Four feet carry a bench centrifuge of 4.9 kg and must keep it from creeping on a smooth bench.

1. Each foot bears about 12 N, plus up to 2 N sideways that turns with the rotor, at up to 83 turns a second.
2. It fixes into an M5 thread in the machine's 3 mm steel floor, whose underside is 12 mm above the bench.
3. A circuit board lies 7 mm above the floor's upper side, so nothing may stand more than 5 mm above that side.
4. The foot is fitted from below, by hand.
5. It meets water, detergent and 70% ethanol at 5 to 40 °C, and must not come off its fixing when the machine is lifted.

Needed: 12,000 a year.

Weight alone gives little grip on a wet, smooth bench, so the foot is a suction cup. The hollow is 33 mm across and 2.5 mm deep. Over its 855 mm², each 0.01 MPa of suction adds 8.6 N to the 12 N of weight.

Nitrile rubber is pressed round the head of an M5 × 10 hexagon screw. The head lies 3.5 mm below the foot's top, with 2.5 mm of rubber between it and the hollow. It is shut in all round, so it cannot pull out easily, and its flats turn with the rubber when the foot is screwed in. The thread ends 3.5 mm above the steel floor.

The outside runs in a hollow curve from a 21 mm neck to a 35 mm rim. That leaves a lip only 1 mm high at the edge, which can follow the bench. The mould parts at this lip.

The part in CadQuery (millimetres):

```python
"""Foot."""

import math

import cadquery as cq

BASE_Z = 12
FOOT_D, FOOT_NECK, FOOT_HEAD_Z = 35, 21, 8.5


def make_hex_screw():
    head = cq.Workplane("XY").polygon(6, 8 / math.cos(math.pi / 6)).extrude(3.5)
    shank = cq.Workplane("XY").circle(2.5).extrude(-10)
    return head.union(shank)


foot_screw = (
    make_hex_screw()
    .rotate((0, 0, 0), (1, 0, 0), 180)
    .translate((0, 0, FOOT_HEAD_Z))
)

r, neck = FOOT_D / 2, FOOT_NECK / 2
dome_r = ((r - 1) ** 2 + 2.5**2) / (2 * 2.5)  # level at the axis

foot = (
    cq.Workplane("XZ")
    .moveTo(r - 1, 0)
    .lineTo(r, 0)
    .lineTo(r, 1)
    .radiusArc((neck, 9), 9.5)
    .lineTo(neck - 0.1, BASE_Z)
    .lineTo(0, BASE_Z)
    .lineTo(0, 2.5)
    .radiusArc((r - 1, 0), dome_r)
    .close()
    .revolve(360, (0, 0, 0), (0, 1, 0))
    .cut(foot_screw)
)

result = foot
```
